Where a robot's conveyor belt turns down round its front roller, a finger could be drawn in between the belt and the front panel. Fill that gap on each side of the central stop gate.

Take the roller's axis at mid-width as zero. The belt's outer surface runs at 27 mm radius. The panel's top lip ends 28 mm ahead and 38 below. The gate moves up and down between x ±130. The conveyor's side walls have their inner faces at x ±222, and each has two 4.5 mm holes for M4 x 16 screws through 6 mm of wall: one 13.5 ahead and 35.8 below, the other 5.0 ahead and 41.1 below. That wall is the only support.

Assume a hand leans on the free end with 100 N; it must still not touch the belt. No tapering gap may be left that pulls a finger in. 400 a year, two per robot.

A solid bar does the whole job. It is 15 x 25 mm in section and 89 mm long, from the side wall to 3 mm short of the gate. Sawn from 6061 flat bar and black anodised, it needs only two tapped holes.

The two screws set its angle. Its long face runs 3 mm off the belt at the nearest point, and its upper face stands square to the belt, so a finger meets a flat step and not a wedge. For the same reason the edges are rounded by only 0.5 mm. The outer corner comes within about 4 mm of the panel's lip.

It is held at one end only. With 100 N at the tip the bar bends 100 x 89³/(3 x 70,000 x 7,031) = 0.05 mm, so nearly all of the 3 mm gap is left for any give in the screws and the wall. The M4 threads, 10 mm apart, are 12 mm deep. Section and holes are symmetrical, so one part turned round serves left and right.

CAD program (FreeCAD, mm):

```python
"""Nip guard. Fills the gap between belt and front panel beside the gate; its upper face stands square to the belt, so that no wedge is left.

Drawn upright about the bar's own centre, with the upper face at +z and the tapped end at +x, as for the right side.
In place that centre lies 9.3 ahead of the roller's axis, 38.4 below it and at x = 177.5, and the top leans 58 degrees forward.
"""

import FreeCAD as App
import Part
from FreeCAD import Vector

RIGHT = (1, 0, 0)
PITCH = {3: 0.5, 4: 0.7, 5: 0.8, 6: 1, 8: 1.25, 12: 1.75}


def grid(us, vs):
    return [(u, v) for u in us for v in vs]


def pm(size):
    return (size, -size)


GAP_X = 222
GATE_W = 260
NIP = (15, 25)
NIP_R = 0.5
NIP_L = GAP_X - GATE_W / 2 - 3
NIP_SCREWS = grid([0], pm(5))


def spots(way, level, points):
    """Places on a face that looks toward way and lies at level; points are the two other coordinates, in x y z order."""
    k = [abs(c) for c in way].index(1)
    return [Vector(*p[:k], level, *p[k:]) for p in points]


def tapped(way, level, points, d, depth):
    """Blind threads, with the tap drill's run-out and point below them."""
    core, deep = d - PITCH[d], depth + 3 * PITCH[d]
    down = Vector(*way) * -1
    tools = []
    for spot in spots(way, level, points):
        tools.append(Part.makeCylinder(d / 2, depth, spot, down))
        tools.append(Part.makeCylinder(core / 2, deep, spot, down))
        tools.append(Part.makeCone(core / 2, 0, 0.18 * core, spot + down * deep, down))
    return tools


def rounded(length, w, h, r):
    bar = Part.makeBox(length, w, h, Vector(-length / 2, -w / 2, -h / 2))
    long_edges = [e for e in bar.Edges if e.BoundBox.XLength > length / 2]
    return bar.makeFillet(r, long_edges)


part = rounded(NIP_L, *NIP, NIP_R)
part = part.cut(tapped(RIGHT, NIP_L / 2, NIP_SCREWS, 4, 12))

result = part
Part.show(result)
```
